When a bridge or carriage of our gantry overruns, a polyurethane buffer 75 mm in diameter meets the edge of a steel plate. That edge is only 24 mm thick at the worst place, so it would cut into the buffer. Design what goes between them.

Datum is the buffer's axis, which meets the edge within 2 mm of its middle. The edge has an M12 thread on that axis, 21 mm deep. At full stroke the buffer presses with 30 kN. Nothing may stand proud of the face that it meets. At four of the places a buffer is mounted on the piece itself, and its M12 stud passes through to the same thread. The hall is dry. Each robot has 24, so we need 480 a year.

The buffer should land on a flat face as large as its own, so the piece is a plain disc, 75 mm in diameter. On a 24 mm edge it overhangs by 25.5 mm on each side, and that bending sets the thickness. With 30 kN spread over the disc, the overhang brings about 95 N m to a section 71 mm wide. At 12 mm this gives 56 N/mm²; 6 mm plate would see four times as much, close to the yield of S235.

One countersunk M12 screw in the middle holds it, with its head flush with the face. The 13.5 mm hole under the countersink also passes a buffer's stud, so one disc serves all the places.

At 480 a year it is laser-cut from 12 mm plate, then drilled and countersunk in a jig. Blackening is enough indoors, and no paint can flake off under impact.

CAD program (OpenSCAD, mm):

```openscad
// Striker.

$fn = 192;

RIB = 12;
SIZE = 12;
CLEAR = 13.5;  // ISO 273 clearance hole
SUNK = 26.9;  // ISO 10642 head
STRIKER = [75, RIB];
eps = 0.01;

// Hole for an ISO 10642 screw, from the top face.
module countersink(size, top) {
    sink = (SUNK - size) / 2;
    translate([0, 0, -eps])
        cylinder(h = top + 2 * eps, d = CLEAR);
    translate([0, 0, top - sink])
        cylinder(h = sink + eps, r1 = size / 2, r2 = SUNK / 2 + eps);
}

difference() {
    cylinder(h = STRIKER[1], d = STRIKER[0]);
    countersink(SIZE, STRIKER[1]);
}
```
